Two upright guide posts, ground to 30 mm, keep a robot's lifting frame in line, and each needs a foot that holds it square on a machined steel seat. The seat has a 32 mm pilot hole, 7.5 mm deep, and four M8 threads on a 64 mm circle; the post's lower end stands 4 mm above the seat, and a sliding sleeve comes down to 60 mm above it. Side forces reach 3.2 kN at 223 mm above the seat, worn posts must be replaceable, and the yearly need is 3,000.

Squareness matters most, because two posts that lean apart would jam the frame. The foot is turned from C45. Its flange and spigot are cut in jaws bored true to the body, and the bore is ground.

The post is pressed 50 mm deep into a bore 0.04 mm under its size, down to a shoulder. The body is 48 mm across, a wall of 9 mm, and ends 54 mm above the seat, 6 mm below the sleeve. A 22 mm hole through the bottom lets a worn post be pressed out.

The side force tips the foot with 3.2 kN × 223 mm = 714 N m. Turning about the flange's edge, this pulls the far screws with about 5.4 kN each, well under the clamp force of an M8. The flange is 79 mm across and 14 mm thick, just wide enough for the screw heads beside the body. A spigot, 32 mm across and 5 mm long, centres it.

The part in build123d (millimetres):

```python
"""Post foot. The post is pressed in down to the shoulder, and can be pressed out from below; the flange's underside is z = 0."""

import math
from build123d import *

def polar(radius, angle):
    return radius * math.cos(math.radians(angle)), radius * math.sin(math.radians(angle))


def bolt_circle(diameter, count, start=0, centre=(0, 0)):
    return [(centre[0] + x, centre[1] + y) for x, y in (polar(diameter / 2, start + 360 * k / count) for k in range(count))]


CLEAR = {3: 3.4, 4: 4.5, 5: 5.5, 6: 6.6, 8: 9, 10: 11}
PRESS = 0.04
GUIDE_D = 30
POST_FOOT, POST_FLANGE, POST_SPIGOT, POST_DEPTH, POST_SCREWS = (48, 54), (79, 14), (32, 5), 50, bolt_circle(64, 4, 45)


def rod(diameter, z0, z1, points=((0, 0),), plane=Plane.XY, mode=Mode.ADD, taper=0):
    """Round bosses from z0 to z1, on the part being built."""
    with BuildSketch(plane.offset(z0)) as section:
        with Locations(*points):
            Circle(diameter / 2)
    extrude(section.sketch, amount=z1 - z0, taper=taper, mode=mode)


def drill(diameter, z0, z1, points=((0, 0),), plane=Plane.XY):
    rod(diameter, z0, z1, points, plane, Mode.SUBTRACT)


def turned(profile, mode=Mode.ADD):
    """A revolve of (radius, z) points about Z, on the part being built."""
    with BuildSketch(Plane.XZ) as section:
        Polygon(*profile, align=None)
    revolve(section.sketch, Axis.Z, mode=mode)


POST_VENT = 22

(body, top), (flange, thick), (spigot, deep), bore = POST_FOOT, POST_FLANGE, POST_SPIGOT, (GUIDE_D - PRESS) / 2
with BuildPart() as foot:
    turned([(POST_VENT / 2, -deep), (spigot / 2 - 0.5, -deep), (spigot / 2, 0.5 - deep), (spigot / 2, 0), (flange / 2, 0), (flange / 2, thick), (body / 2 + 1, thick), (body / 2, thick + 1),
            (body / 2, top - 1), (body / 2 - 1, top), (bore + 0.5, top), (bore, top - 0.5), (bore, top - POST_DEPTH), (POST_VENT / 2, top - POST_DEPTH)])
    drill(CLEAR[8], 0, thick, POST_SCREWS)

result = foot.part
```
